When a contactor's hand lever goes to off, its slider must open the 24 V coil circuit through a rod pressing a live spring leaf; distances run back from the front face of the slider's track. At off the slider's flat sole covers that face and the leaf must be held at 24.6 mm, against a few newtons; otherwise it closes at 23.6 mm, free of the rod, which may stand at most 1.5 mm out of the track, so that the slider's 45 degree ramp, 1.6 mm high, can catch it. The track is 1.4 mm thick with a 2.7 mm hole, and from 14 to 24.6 mm a guide holds a blind slot, 5.2 by 1.8 mm narrowing to 5.0 by 1.6, whose long sides are cut by a 3.6 mm gap for the 3 mm wide leaf; 200,000 rods a year work in this warm, flame-retardant enclosure.

The rod's length sets the switch: 24.6 mm holds the leaf open with the front end flush with the track. I choose glass-filled, flame-retardant PBT, which insulates the lever from the live leaf and takes up little moisture, so the length stays put.

A 2.4 mm round rod passes the track's hole, but would find no walls in the guide, where the leaf's gap is 3.6 mm wide. A blade 4.8 by 1.4 mm therefore runs along the rod and reaches 0.6 mm into the groove at each side of the gap.

The blade ends 2.9 mm short of the front, so it meets the back of the track when the rod stands 1.5 mm out. The leaf has then closed and is about 0.45 mm clear of the rod. 

Both ends are rounded to 1.1 mm, to ride the ramp and the tilting leaf. The injection mould parts through the blade and needs no slides.

The part in build123d (millimetres):

```python
"""Push rod.

x runs forward from the rod's rear end, which presses the leaf; at off the front end lies at the brief's datum.
TRACK, ROD_X and the other constants in x count forward from the contactor's back.
"""

from math import radians, sin, tan
from build123d import *

ADD = Mode.ADD
TRACK = 55
WINDING_X = (35, 53.5)
LEVER_Y = -8.8
TAG_X = 33
ROD_D = 2.4
ROD_LIFT = 1.5
ROD_BLADE = (1.4, 4.8)
LEAF_T = 0.4
LEAF_ROOT = 8
COIL_TIP = (2, 0.6)
LEAF_L = 19.4
LEAF_RISE = 5.5
LEAF_SWING = 3.5
LEAF_X = TAG_X - 2 * COIL_TIP[1] - LEAF_T - LEAF_L * sin(radians(LEAF_RISE + LEAF_SWING))
ROD_X = LEAF_X + LEAF_T + (LEAF_ROOT - LEVER_Y) * tan(radians(LEAF_RISE))


def span(middle, size):
    return middle - size / 2, middle + size / 2


def facing(x, y=0, z=0):
    """The sketch plane at x[0] that looks toward x[1]."""
    return Plane((x[0], y, z), x_dir=(0, 1, 0), z_dir=(x[1] - x[0], 0, 0))


def block(x, y, z, mode=ADD, draft=0):
    """A rib or pocket that narrows from x[0] to x[1]."""
    with BuildSketch(facing(x, sum(y) / 2, sum(z) / 2)) as sketch:
        Rectangle(abs(y[1] - y[0]), abs(z[1] - z[0]))
    return extrude(sketch.sketch, abs(x[1] - x[0]), taper=draft, mode=mode)


def peg(x, y, z, d, mode=ADD, draft=0):
    """A peg or hole that narrows from x[0] to x[1]."""
    with BuildSketch(facing(x, y, z)) as sketch:
        Circle(d / 2)
    return extrude(sketch.sketch, abs(x[1] - x[0]), taper=draft, mode=mode)


with BuildPart() as rod:
    peg((0, TRACK - ROD_X), 0, 0, ROD_D)
    fillet(rod.edges().filter_by(GeomType.CIRCLE), ROD_D / 2 - 0.1)
    block((2, WINDING_X[1] + 0.12 - ROD_LIFT - ROD_X), span(0, ROD_BLADE[0]), span(0, ROD_BLADE[1]))

result = rod.part
```
